All control electronics of a robot, about 2.5 kg, should be wired on the bench and lowered in as one piece, through a 396 mm wide hatch. Origin on the hull's centre line, x across, y aft, in mm; 12 a year.

Four rubber mounts with M6 threads stand at x = ±182, y = -165 and 135. Free room runs from y = -240 to 160.

These units have one M4 screw 8 mm beyond each end in y; centre and length: fuse box (-138, 70) 110; contactor (-136, -96) 64; diode (-180, -20) 56; computer (60, 72) 120; network switch (120, -75) 130; radio (142, 75) 100.

Two circuit boards, with M3 holes 5 mm in from their edges, stand 10 mm above the underside: 150 x 110 at (-5, -85), and 90 x 120 at (-40, 70).

Cables need tying down at (-94, -70), (-90, -150) and (32, -16), where they run at 90, 100 and 0 degrees from the x axis. Units get swapped from above, with no access below.

With no access from below, every thread has to stay in the plate. So it is a flat sheet that takes clinch nuts and pressed standoffs: twelve 5.4 mm holes for the units' M4 nuts, and eight 4.2 mm holes for the boards' M3 standoffs. The laser leaves these small, and they are drilled to size, since a press fit depends on them.

5052-H32 is soft enough for the clinched parts to bite. At 3.04 mm it carries 2.5 kg between mounts 300 and 364 mm apart without folded edges, which would get in the way of units near the rim.

The outline is 388 x 330 mm with 10 mm corners. It passes the hatch with 4 mm a side, and leaves 10 mm to the end of the free room at the rear. Four 6.6 mm holes sit over the rubber mounts.

Three pairs of slots, 10 mm apart, take cable ties. Each pair is turned to its cable's direction, so the tie pulls straight.

The part in build123d (millimetres):

```python
"""Electronics tray."""

from build123d import *

def shifted(places, by):
    return [(u + by[0], v + by[1]) for u, v in places]


def board_holes(size):
    return [(i * (size[0] / 2 - BOARD_INSET), j * (size[1] / 2 - BOARD_INSET)) for i in (-1, 1) for j in (-1, 1)]


SHEET_T = 3.04
CLEAR = {3: 3.4, 4: 4.5, 5: 5.5, 6: 6.6, 8: 9, 10: 11}  # ISO 273 clearance holes
SIDES = (1, -1)  # left, right
RAIL_X = 182
TRAY_HALF = 194
TRAY_Y = -15
TRAY_L = 330
MOUNT_Y = (-165, 135)
MOUNTS = [(side * RAIL_X, y) for y in MOUNT_Y for side in SIDES]
FUSE_BOX_AT, FUSE_BOX = (-138, 70), (70, 110, 40)
CONTACTOR_AT, CONTACTOR = (-136, -96), (56, 64, 56)
DIODE_AT, DIODE = (-180, -20), (26, 56, 24)
COMPUTER_AT, COMPUTER = (60, 72), (84, 120, 50)
SWITCH_AT, SWITCH = (120, -75), (48, 130, 44)
RADIO_AT, RADIO = (142, 75), (56, 100, 36)
TRAY_TIES = {"minus, rear": ((-94, -70), 90), "minus, front": ((-90, -150), 100), "network": ((32, -16), 0)}  # place, and the cable's heading
TIE_SLOT = (8, 3.5)
TIE_SLOT_SPAN = 10
EAR = 8
UNIT_SCREWS = [(x, y + end * (size[1] / 2 + EAR)) for (x, y), size in
               ((FUSE_BOX_AT, FUSE_BOX), (CONTACTOR_AT, CONTACTOR), (COMPUTER_AT, COMPUTER), (SWITCH_AT, SWITCH), (RADIO_AT, RADIO), (DIODE_AT, DIODE))
               for end in (-1, 1)]
BOARD_INSET = 5
STANDOFF_D = 4.2
CLINCH_HOLE_D = 5.4
CONTROL_BOARD_AT, CONTROL_BOARD = (-5, -85), (150, 110)
FUSE_BOARD_AT, FUSE_BOARD = (-40, 70), (90, 120)
STANDOFFS = shifted(board_holes(CONTROL_BOARD), CONTROL_BOARD_AT) + shifted(board_holes(FUSE_BOARD), FUSE_BOARD_AT)

with BuildPart() as tray:
    with BuildSketch():
        with Locations((0, TRAY_Y)):
            RectangleRounded(2 * TRAY_HALF, TRAY_L, 10)
        for d, places in ((CLEAR[6], MOUNTS), (CLINCH_HOLE_D, UNIT_SCREWS), (STANDOFF_D, STANDOFFS)):
            with Locations(*places):
                Circle(d / 2, mode=Mode.SUBTRACT)
        with Locations(*[Location(*place) for place in TRAY_TIES.values()]), GridLocations(0, TIE_SLOT_SPAN, 1, 2):
            SlotOverall(*TIE_SLOT, mode=Mode.SUBTRACT)
    extrude(amount=SHEET_T)

result = tray.part
```
